Designing this wheel means slowing a small motor by 4:1 for a toy's propeller, at 7,000 rpm and 3 mN·m, with peaks of 4.5. Its nylon partner has 9 teeth of module 0.3 and 20 degrees, thinned by 0.06 mm for backlash, a profile shift of +0.4, a tip diameter of 3.4 mm and a root diameter of 2.04, on centres 6.75 mm apart that may be 0.1 off. The wheel sits on a knurled steel seat, 2 mm across and 3 long, directly under a 3 mm collar that takes all axial load. From the collar's underside the partner extends 0.5 mm up and 3.3 down; a cover leaves a radius of 6.2 mm and 3.8 mm of depth. We need 200,000 a year.

The ratio gives 36 teeth, and the partner's shift asks for -0.4 here to keep the centres at 6.75 mm. Acetal runs well against other plastics with little grease, and moulding gives finished teeth.

The tooth force is only 4.5 / 5.4 = 0.83 N, so a 1.8 mm face is enough and lies well within the partner's length. The tip diameter is 11.2 mm; it clears the partner's root by 0.12 mm. The teeth here are thinned by 0.06 mm like the partner's, which gives 0.12 mm of backlash; centres 0.1 too close take 2 x 0.1 x tan 20° = 0.07 of it, so the pair still turns freely there.

The hub is 4 mm across and uses the seat's whole 3 mm. Its bore is 0.05 under the seat, and about 1 mm of wall holds that press. A recess in the lower face leaves a 0.8 mm web, close to the rim's thickness, so the teeth shrink evenly.

The part in CadQuery (millimetres):

```python
"""Main gear."""

import math
import cadquery as cq

MODULE = 0.3
GEAR_TEETH = 36
SHIFT = 0.4
BACKLASH = 0.12
PRESSURE_ANGLE = 20
ROOT_ROUND, DEDENDUM, GEAR_ADDENDUM = MODULE / 3, 1.5, 1.1  # the teeth run free and stay in mesh with the centres 0.1 off
GEAR_H, GEAR_FACE_Z, GEAR_FACE, GEAR_HUB_D, GEAR_WEB, GEAR_RIM_R, GEAR_PRESS = 3, 1.2, 1.8, 4, 0.8, 4, 0.05
GEAR_SEAT_D = 2
CORNER = 0.2


def polar(radius, angle):
    return radius * math.cos(math.radians(angle)), radius * math.sin(math.radians(angle))


def gear_teeth(teeth, shift, addendum, z, width):
    """Involute teeth; the first points along +x."""
    pitch, alpha = MODULE * teeth / 2, math.radians(PRESSURE_ANGLE)
    base, tip, root = pitch * math.cos(alpha), pitch + MODULE * (addendum + shift), pitch - MODULE * (DEDENDUM - shift)
    thickness = MODULE * (math.pi / 2 + 2 * shift * math.tan(alpha)) - BACKLASH / 2

    def half_angle(radius):
        roll = math.acos(min(base / radius, 1))
        return math.degrees(thickness / (2 * pitch) + math.tan(alpha) - alpha - math.tan(roll) + roll)

    radii = [base + (tip - base) * k / 4 for k in range(5)]
    step = 360 / teeth
    outline = cq.Workplane("XY", origin=(0, 0, z)).moveTo(*polar(root, -half_angle(root)))
    for k in range(teeth):
        middle = 360 * k / teeth
        rising = [polar(r, middle - half_angle(r)) for r in radii]
        falling = [polar(r, middle + half_angle(r)) for r in reversed(radii)]
        outline = (
            outline.lineTo(*rising[0])
            .spline(rising[1:], includeCurrent=True)
            .threePointArc(polar(tip, middle), falling[0])
            .spline(falling[1:], includeCurrent=True)
            .lineTo(*polar(root, middle + half_angle(root)))
            .threePointArc(polar(root, middle + step / 2), polar(root, middle + step - half_angle(root)))
        )
    return (
        outline.close()
        .extrude(width)
        .edges("|Z")
        .filter(lambda edge: math.hypot(edge.Center().x, edge.Center().y) < root + 0.01)
        .fillet(ROOT_ROUND)
    )


def make_main_gear():
    """Acetal wheel, pressed on a knurl up to the shaft's collar; it carries torque only. Origin at the hub's lower end; the collar's underside is at z = GEAR_H."""
    recess = cq.Solid.makeCone(GEAR_RIM_R, GEAR_RIM_R - 0.2, GEAR_FACE - GEAR_WEB, pnt=cq.Vector(0, 0, GEAR_FACE_Z))
    hub = cq.Workplane("XY").circle(GEAR_HUB_D / 2).extrude(GEAR_H)
    return (
        gear_teeth(GEAR_TEETH, -SHIFT, GEAR_ADDENDUM, GEAR_FACE_Z, GEAR_FACE)
        .cut(recess)
        .union(hub)
        .edges("%CIRCLE")
        .filter(lambda edge: abs(edge.Center().z - (GEAR_H - GEAR_WEB)) < 0.01)
        .fillet(CORNER)
        .faces(">Z")
        .workplane(origin=(0, 0, GEAR_H))
        .cskHole(GEAR_SEAT_D - GEAR_PRESS, GEAR_SEAT_D + 0.3, 60)
    )


result = make_main_gear()
```
